The sliding pole of a fan is a steel tube, 14 mm outside and 12 mm inside, and this part on its lower end guides it, keeps it from turning and ends its 140 mm stroke. It runs in a column of 32 mm bore above a fixed sleeve, 23 mm inside and 25.5 mm outside, with a full-length inner rib 4 mm wide whose face is 10 mm from the axis. Taking the sleeve's top as zero, the part rests there at the lowest setting and must meet a fixed cap at 160 mm at the highest; a spring round the sleeve, 26.9 mm inside, pushes it up with 30 N, a 5.8 mm cable passes through to a coil that begins 170 mm down in the sleeve, and lifting the fan can pull 23 N on the tube joint. Yearly need: 100,000.

One piece has to slide on steel and on plastic without grease, so it is acetal. It is moulded lying down, with a slide in each end.

A flange 31.6 mm across guides the pole in the column, takes the spring and lands on the sleeve. The body above it ends 20 mm up, which leaves exactly 140 mm before the cap.

To stay on the rib at full height, the part must reach more than 140 mm down. Its stem is 160 mm long, so 20 mm remains in the sleeve and it still ends above the cable's coil. Only the lowest 16 mm is enlarged to 22.6 mm and has a keyway 4.3 mm wide. The rest is 19.4 mm and clears the rib.

The tube enters a 14.15 mm socket. An M3 screw in a side boss pegs it through a hole. The stem's bore widens downward for draft and gives the cable room. A flat on the flange keeps the gate's scar off the column.

The model, in FreeCAD:

```python
"""Stop plug. Its stem stays in the sleeve over the whole stroke, and its head runs on the sleeve's rib."""

from math import radians, tan

import FreeCAD as App
import Part
from FreeCAD import Vector

DRAFT = 0.5
PLAY = 0.3
GATE_SINK = 0.8  # room for a gate's scar where a piece runs past another
COLUMN_D = 34
COLUMN_WALL = 1
TUBE_D, TUBE_WALL, STROKE = 14, 1, 140
PLUG_H, PLUG_D, PLUG_FLOOR = 20, 21, 3
PLUG_SCREW_Z, PLUG_SEAT = 12, 13.8
STEM_D = 19.4
STEM_L = STROKE + 20
SLEEVE_D, SLEEVE_WALL, KEY_W, KEY_R = 25.5, 1.25, 4, 10
SLEEVE_BORE = SLEEVE_D - 2 * SLEEVE_WALL
COLUMN_BORE = COLUMN_D - 2 * COLUMN_WALL
PLUG_FLANGE = COLUMN_BORE / 2 - 0.2


def turn(profile):
    """Revolves a profile of (r, z) about Z."""
    points = [Vector(r, 0, z) for r, z in profile]
    face = Part.Face(Part.makePolygon(points + points[:1]))
    return face.revolve(Vector(0, 0, 0), Vector(0, 0, 1), 360)


flange, stem, head, head_top = PLUG_FLANGE, STEM_D / 2, SLEEVE_BORE / 2 - 0.2, STEM_L - 16
plug = turn([(0, -STEM_L), (head - 1, -STEM_L), (head, 2 - STEM_L), (head, -head_top - 2), (stem, -head_top), (stem, 0), (flange, 0.06), (flange, PLUG_FLOOR - 0.2),
             (PLUG_D / 2, PLUG_FLOOR), (PLUG_D / 2, PLUG_H), (0, PLUG_H)])

key_in = KEY_R - 0.15
key_w = KEY_W + PLAY
keyway = Part.makeBox(flange - key_in, key_w, STEM_L - head_top, Vector(key_in, -key_w / 2, -STEM_L))
plug = plug.cut(keyway)

# a drafted flat keeps the gate's scar off the column
flat = flange - GATE_SINK
gate_points = [Vector(0, flat, 0), Vector(6, flat - 0.1, 0), Vector(0, COLUMN_D, 0), Vector(-6, flat - 0.1, 0)]
gate = Part.Face(Part.makePolygon(gate_points + gate_points[:1])).extrude(Vector(0, 0, PLUG_FLOOR))
plug = plug.cut(gate)

# screw boss, 6.5 across at its seat
boss_root = PLUG_D / 2 - 2
boss_l = PLUG_SEAT - boss_root
boss = Part.makeCone(6.5 / 2 + boss_l * tan(radians(1)), 6.5 / 2, boss_l,
                     Vector(boss_root, 0, PLUG_SCREW_Z), Vector(1, 0, 0))
plug = plug.fuse(boss)

# the bore: drafted stem, straight floor, drafted tube socket
slope = tan(radians(DRAFT))
stem_r = (STEM_D - 6) / 2
floor_r = (TUBE_D - 2 * TUBE_WALL - 1) / 2
tube_r = (TUBE_D + 0.15) / 2
bore = turn([(0, -STEM_L), (stem_r + STEM_L * slope, -STEM_L), (stem_r, 0), (floor_r, 0), (floor_r, PLUG_FLOOR),
             (tube_r, PLUG_FLOOR), (tube_r + (PLUG_H - PLUG_FLOOR) * slope, PLUG_H), (0, PLUG_H)])
plug = plug.cut(bore)

# M3; the screw's tip pegs the tube
screw = Part.makeCylinder(3 / 2, PLUG_D, Vector(0, 0, PLUG_SCREW_Z), Vector(1, 0, 0))
plug = plug.cut(screw)

result = plug
Part.show(result)
```
